When a pallet sits off centre, a lift mast's carriage is pushed sideways, and a sliding part in the nose of each roller's stub must take that push against the steel rail. The nose has a recess 30 mm across and 10.3 mm deep; from the recess floor to the rail's greased face is 13.3 mm. The steel roller round the nose runs with its side 2.5 mm from that face, and its edge, rounded to 6 mm, passes a 5 mm weld fillet in the rail's corner. A shim of about 1 mm lies under the part to set the play, which should be 0.3 mm. An 8 mm hole in the floor lets a worn one be driven out. With 14.7 kN carried 100 mm off centre and the stubs 215 mm apart, one part takes 6.8 kN, sliding at up to 60 mm/s. The need is 2,400 a year.

Acetal slides well on greased steel and wears before the rail does. It also turns cleanly from rod, so no mould is needed for so simple a shape.

The length follows from the gap: 13.3 less 1 for the shim and 0.3 of play leaves 12 mm. Of that, 9.3 mm sits in the recess and 2.7 mm stands out of the nose, but only 2.2 mm stands out past the roller's side. Not all of that may wear: with 1.5 mm left between roller and rail, the roller's rounded edge meets the weld fillet. That happens after 2.2 - 1.5 = 0.7 mm of wear, so the pad must be changed, or shimmed out again, by 0.5 mm.

At 30.2 mm across, the pad is 0.2 mm tight in its recess. It is pressed in and stays there without glue, yet a drift through the hole pushes it out.

Both edges have a 0.8 mm chamfer, so either end can go in first and no sharp rim scrapes the grease off. The face left is 28.6 mm across: 6,800 / 642 = 11 MPa.

The part in CadQuery (millimetres):

```python
"""Thrust pad. Slides on the greased web; the rated load 100 off centre presses it with 11 MPa."""

import cadquery as cq

THRUST_D = 30
THRUST_L = 12

diameter = THRUST_D + 0.2
length = THRUST_L
edge = 0.8

result = cq.Workplane("XY").circle(diameter / 2).extrude(length / 2, both=True).faces("|Z").edges().chamfer(edge)
```
